Below the deck of a benchtop robot, a lid folds down onto the bench to give access to the waste bin. We build 150 a year, one lid each. Sizes in mm: x from the centre, y back from the cabinet's front plane, z up from the bench.

- Pivots: 5.3 holes in side plates at x = ±442, at y 14, z 47. In each turns the 5 mm shoulder of a screw, whose M4 thread goes through the lid's side into a lock nut.
- Above: the table's underside at z 270, its edge at y 0.
- Floor plate: front edge y 22, underside z 37, x to ±430. The open lid's lower edge comes to rest under it.
- Start and stop buttons: 25 across, at x -405 and -364, z 207, about 5.5 behind the front plane. They must work with the lid shut.
- Push latch at x -303.5, z 180: it pushes the lid out by 14, and fingers then need 10 behind the top edge.
- A damper's bracket is welded on behind; it pulls with up to 45 N.

It is wiped with ethanol.

One lid, 880 mm wide, 150 times a year: 2 mm sheet of 5052, laser cut, bent and powder coated. It leaves 2 mm at each side plate and 2 mm under the table.

The top flange stiffens the long edge but must leave room for fingers. When the latch pushes 14 mm at 133 mm above the pivots, the top edge, at 221 mm, moves 14 x 221 / 133 = 23 mm. With a flange 12 mm deep, 11 mm stays open behind it.

The side flanges are 23 mm deep. They carry the 4.5 mm pivot holes 14 mm behind the face, with 9 mm of metal beyond the centre.

The lower edge is left plain. As the lid opens, this edge turns under the floor plate, and a flange folded back there would strike the plate before the lid lay down.

Two 31 mm holes leave 3 mm around the buttons' rims, so a fingertip reaches them through the shut lid.

CAD program (build123d, mm):

```python
"""Bottom lid."""

from build123d import *

RIGHT = (1, 0, 0)
FRONT = (0, -1, 0)
BACK = (0, 1, 0)
DOWN = (0, 0, -1)
SIDES, CUT = (-1, 1), Mode.SUBTRACT
UNDER = (Align.CENTER, Align.CENTER, Align.MAX)
CLEAR = {2.5: 2.9, 3: 3.4, 4: 4.5, 5: 5.5, 8: 9}  # clearance holes
T, BEND = 2, 4  # sheet thickness and outside bend radius
PLATE = 8
SKIRT_Z = 35
DECK_Z = 272
LID_PIVOT = (14, 47)
LID_HALF = 440
BUTTONS = [(-405, 207), (-364, 207)]


def seat(point, way, across=None):
    """A place whose z axis points along way."""
    return Plane(point, x_dir=across, z_dir=way).location


def facing(y, points, way=FRONT):
    return [seat((x, y, z), way) for x, z in points]


def sideways(x, points, way=RIGHT):
    return [seat((x, y, z), way) for y, z in points]


def both(x, points, outward=1):
    return [p for s in SIDES for p in sideways(s * x, points, (s * outward, 0, 0))]


def drill(places, d, depth=PLATE):
    with Locations(*places):
        Cylinder(d / 2, depth, align=UNDER, mode=CUT)


def block(xs, ys, zs, mode=Mode.ADD):
    with Locations((sum(xs) / 2, sum(ys) / 2, sum(zs) / 2)):
        Box(*[abs(b - a) for a, b in (xs, ys, zs)], mode=mode)


def flange(start, end, inward, way, height, t=T):
    """A square bend of inside radius t and its flange, along the outside corner from start to end."""
    with BuildPart() as p:
        with BuildSketch(Plane(start, x_dir=inward, z_dir=Vector(inward).cross(Vector(way)))):
            with Locations((2 * t, 2 * t)):
                Circle(2 * t)
                Circle(t, mode=CUT)
            Rectangle(2 * t, 2 * t, align=Align.MIN, mode=Mode.INTERSECT)
            with Locations((0, 2 * t)):
                Rectangle(t, height - 2 * t, align=Align.MIN)
        run = Vector(end) - Vector(start)
        extrude(amount=run.length, dir=run.normalized())
    return p.part


w, top = LID_HALF - BEND, DECK_Z - 4
with BuildPart() as p:
    block((-w, w), (0, T), (SKIRT_Z, top - BEND))
    add(flange((-w, 0, top), (w, 0, top), DOWN, BACK, 12))  # popped out, it leaves 11 for the fingers
    for s in SIDES:
        add(flange((s * LID_HALF, 0, SKIRT_Z), (s * LID_HALF, 0, top - BEND), (-s, 0, 0), BACK, 23))
    drill(facing(0, BUTTONS), 31)
    drill(both(LID_HALF, [LID_PIVOT]), CLEAR[4])

result = p.part
```
